On a drone's camera gimbal, a fork holds the camera between two arms. This part closes the left arm from outside and carries the motor that tilts the camera.

Datum: the tilt axis at the arm's outer face; mm.

- Arm's outline: a drum of 14.2 on the axis, and a bar 11.4 high there that tapers to 10.6 at 14.5 behind the axis, corners R1. A channel for leads lies open in it. The drum is bored right through for the motor, 11.3 at the outer face and narrowing to 11.16 at the inner.
- Motor: 11 diameter, its base on the arm's outer plane, pointing inward. It has one M1.4 thread on the axis, and two 1.4 holes 1.8 deep, 3.5 above and below it.
- Motor torque: 2.5 mN m at the peak.
- Fixing to the arm: one 1.2 screw, 8.8 behind the axis and 2.5 below it.
- Screw heads: up to 2.4 across and 0.6 high, not to stand proud.
- Folded rotors pass 5 outside the plane.
- 100,000 a year.

One screw on the axis clamps the motor but can't stop it turning. I therefore add two pegs, 1.35 mm across and 1.2 mm long, that enter the motor's holes. At 7 mm apart they share a couple of 2.5 / 7 = 0.36 N, which is light work for plastic. The one screw into the arm can't stop the cover turning either. The motor's base does that: it sits in the drum's bore with at most 11.3 - 11 = 0.3 mm of play.

The cover repeats the arm's outline, so it shuts the lead channel and the drum together. It is 1.6 mm thick. That sinks the screw heads by 0.6 mm and leaves 1.0 mm under them.

PC-ABS suits an outer part that gets knocked. The mould parts at the flat inner face and pulls straight, with pegs, holes and head recesses all along the axis.

The outer edge has a 0.5 mm chamfer, and a shallow ring is cut round the axis.

The part in CadQuery (millimetres):

```python
"""Left fork cover, which carries the tilt motor.

x runs outward to the drone's left, y to its rear and z up. The brief's datum lies at x 16, y -69, z 18.
"""

import cadquery as cq

TILT_Y = -69
GIMBAL_Z = 18
DRUM_RING = 6
SEAM_DEPTH = 0.2
DRUM_D = 14.2
FORK_OUT = 16
FORK_COVER = 1.6
FORK_H = 10.6
FORK_BACK = -54.5
FORK_SCREW = (-60.2, -2.5)  # y, and z from the axis
PANCAKE_CIRCLE = 7

face = FORK_OUT + FORK_COVER
inner = cq.Workplane("YZ", origin=(FORK_OUT, TILT_Y, GIMBAL_Z))
outer = cq.Workplane("YZ", origin=(face, TILT_Y, GIMBAL_Z))

# The fork's side: a drum on the tilt axis, and an arm that tapers back from it.
back = FORK_BACK - TILT_Y
arm = (
    inner.polyline([(0, -FORK_H / 2 - 0.4), (back, -FORK_H / 2), (back, FORK_H / 2), (0, FORK_H / 2 + 0.4)])
    .close()
    .extrude(FORK_COVER)
    .edges("|X and >Y")
    .fillet(1)
)
drum = inner.circle(DRUM_D / 2).extrude(FORK_COVER)
cover = arm.union(drum).faces(">X").edges().chamfer(0.5)

ring = outer.circle((DRUM_RING + 0.4) / 2).circle((DRUM_RING - 0.4) / 2).extrude(-SEAM_DEPTH)
cover = cover.cut(ring)

# pegs that key the motor
pegs = inner.pushPoints([(0, PANCAKE_CIRCLE / 2), (0, -PANCAKE_CIRCLE / 2)]).circle(1.35 / 2).extrude(-1.2)
cover = cover.union(pegs)

holes = [(FORK_SCREW[0] - TILT_Y, FORK_SCREW[1]), (0, 0)]
cover = cover.copyWorkplane(outer).pushPoints(holes).cboreHole(1.5, 2.6, FORK_COVER - 1)

result = cover
```
